- Liquid from broken tubes must not run down a mixer's drive shaft into the housing. This part turns with the shaft, at up to 3,000 rpm, and keeps it out.
- Datum: the shaft's top shoulder, 20 mm across. From it a 12 mm pin rises, 2 mm off the shaft's axis.
- The pin has an M3 thread, 7 mm deep, 11 mm above the shoulder, on the side facing the shaft's axis.
- The housing's top lies from 2 to 5 mm above the shoulder, with a 30 mm hole centred on the shaft.
- A bearing holder circles with the pin without spinning. Its underside is 18.5 mm above the shoulder, with a 13 mm hole round the pin.
- A counterweight ends 1 mm below the shoulder.
- Yearly need: 1,000, one per mixer.
- It meets sample liquids and 70% ethanol.

A disc wider than the hole sheds the liquid, and its spin throws it clear: at the rim, 314² x 0.0215 = 2,100 m/s². It is 43 mm across, so it covers the 30 mm hole by 6.5 mm, or 4 mm at the notch for its screw, and runs 2.5 mm above the housing. Below it a 20 mm hub passes the hole with 5 mm to spare.

Hub and disc are centred on the shaft, though the bore is 2 mm off. Centred on the pin, the 80 g disc would add 0.08 x 0.002 x 314² = 16 N of shaking. The 3 mm neck is centred on the pin instead, so it stays under the holder's 13 mm hole, 1 mm below it.

One radial M3 screw into the pin fixes angle and height. The disc is 7 mm thick, which leaves 1.8 mm above and below the 3.4 mm screw hole, and a notch in its edge gives the head a flat seat.

Brass turns cleanly and doesn't rust when wet. The offset neck and bore are turned in offset jaws.

CAD program (FreeCAD, mm):

```python
"""Slinger. Hub and disc run true and cover the drive hole; neck and bore stand off toward +x, on the pin."""

import FreeCAD as App
import Part
from FreeCAD import Vector

CLEAR = {3: 3.4, 4: 4.5, 5: 5.5, 6: 6.6, 10: 11}
THROW = 2
CRANK_BEARING = (12, 32, 10)
HUB_D, HUB_H, DISC_D, DISC_T, NECK_H = 20, 7.5, 43, 7, 3
NOTCH_W = 6.5
NOTCH_R = 19
LOCK_H = HUB_H + DISC_T / 2

hub = Part.makeCylinder(HUB_D / 2, HUB_H)
disc = Part.makeCylinder(DISC_D / 2, DISC_T, Vector(0, 0, HUB_H))
neck = Part.makeCylinder(HUB_D / 2, NECK_H, Vector(THROW, 0, HUB_H + DISC_T))
slinger = hub.multiFuse([disc, neck]).removeSplitter()

bore = Part.makeCylinder(CRANK_BEARING[0] / 2, HUB_H + DISC_T + NECK_H + 2, Vector(THROW, 0, -1))  # H7
lock = Part.makeCylinder(CLEAR[3] / 2, DISC_D, Vector(0, 0, LOCK_H), Vector(-1, 0, 0))
notch = Part.makeBox(DISC_D, NOTCH_W, DISC_T, Vector(-NOTCH_R - DISC_D, -NOTCH_W / 2, HUB_H))
slinger = slinger.cut(bore).cut(lock).cut(notch)

result = slinger
Part.show(result)
```
